A small humanoid tilts its head sideways by ±20°, and this piece carries the head's shell on that joint. The tilt axis runs fore and aft; measure from the head's pivot on it, y backward and z up. In front, a servo horn 16 mm across has its face at y = -37.5, with four M2 threads on a 12 mm circle and a centre screw. Behind, a 7.8 mm plastic journal on the axis runs from y = 15 to 19.

The mechanism between them reaches 30.1 mm from the axis at its upper corners. The face's shell rests on top of this piece, 4 mm thick there, and is held by two countersunk M2x8 screws from above, with their heads flush, at y = 5 and 11.5. The head's shell weighs less than 0.1 kg, and the servo stalls at 0.9 N m. Twenty a year.

Horn and journal face each other along one axis, so a U that spans them holds the head at both ends and keeps bending off the servo's shaft. It is 1.5 mm 5052-H32 sheet, 18 mm wide, laser-cut with two bends; 20 pieces a year need no tool.

The web lies at z = 34. The nuts under it hang 1.4 mm lower, to z = 32.6, and the face's screws come through them to 35.5 + 4 - 8 = 31.5, which leaves 1.4 mm over the corners of the mechanism as the head tilts.

The front ear has four 2.1 mm holes, close on M2, because they set the head upright. At stall each screw takes 0.9 / (4 x 0.006) = 38 N. A 5 mm centre hole reaches the horn's own screw. The rear ear has an 8 mm hole for the journal. Two clinch nuts in the web take the face's screws, since 1.5 mm sheet is thin for M2 threads.

The part in CadQuery (millimetres):

```python
"""Head bracket."""

import cadquery as cq

THIN = 1.5
M2_CLOSE = 2.1
NUT_HOLE = 3.8
EAR_HOLE = 8
SMALL_PCD, SMALL_HOLES = 12, 4
SMALL_SPAN = 14.5
NECK_EAR, NOD_ROLL_Y, NOD_SEAT, HEAD_WEB = 9, -23, 15, 34
HEAD_SCREW_Y = (5, 11.5)
IDLER_L = 4

HEAD_EARS = (NOD_ROLL_Y - SMALL_SPAN, NOD_SEAT + IDLER_L - THIN)

front, rear = HEAD_EARS
middle, span = (front + rear) / 2, rear - front

inside = (
    cq.Workplane("XY", origin=(0, middle, 0))
    .box(2 * NECK_EAR, span, HEAD_WEB, centered=(True, True, False))
    .edges("|X and >Z")
    .fillet(THIN)
)
bracket = (
    cq.Workplane("XY", origin=(0, middle, 0))
    .box(2 * NECK_EAR, span + 2 * THIN, HEAD_WEB + THIN, centered=(True, True, False))
    .edges("|X and >Z")
    .fillet(2 * THIN)
    .cut(inside)
)

front_ear = (
    cq.Workplane("XZ", origin=(0, front, 0))
    .circle(NECK_EAR)
    .extrude(THIN)
)
rear_ear = (
    cq.Workplane("XZ", origin=(0, rear + THIN, 0))
    .circle(NECK_EAR)
    .extrude(THIN)
)
bracket = bracket.union(front_ear).union(rear_ear)

rear_hole = (
    cq.Workplane("XZ", origin=(0, rear + THIN, 0))
    .circle(EAR_HOLE / 2)
    .extrude(THIN)
)
horn_screw = (
    cq.Workplane("XZ", origin=(0, front, 0))
    .circle(5 / 2)
    .extrude(THIN)
)
horn_holes = (
    cq.Workplane("XZ", origin=(0, front, 0))
    .polarArray(SMALL_PCD / 2, 45, 360, SMALL_HOLES)
    .circle(M2_CLOSE / 2)
    .extrude(THIN)
)
head_holes = (
    cq.Workplane("XY", origin=(0, 0, HEAD_WEB))
    .pushPoints([(0, y) for y in HEAD_SCREW_Y])
    .circle(NUT_HOLE / 2)
    .extrude(THIN)
)

result = bracket.cut(rear_hole).cut(horn_screw).cut(horn_holes).cut(head_holes)
```
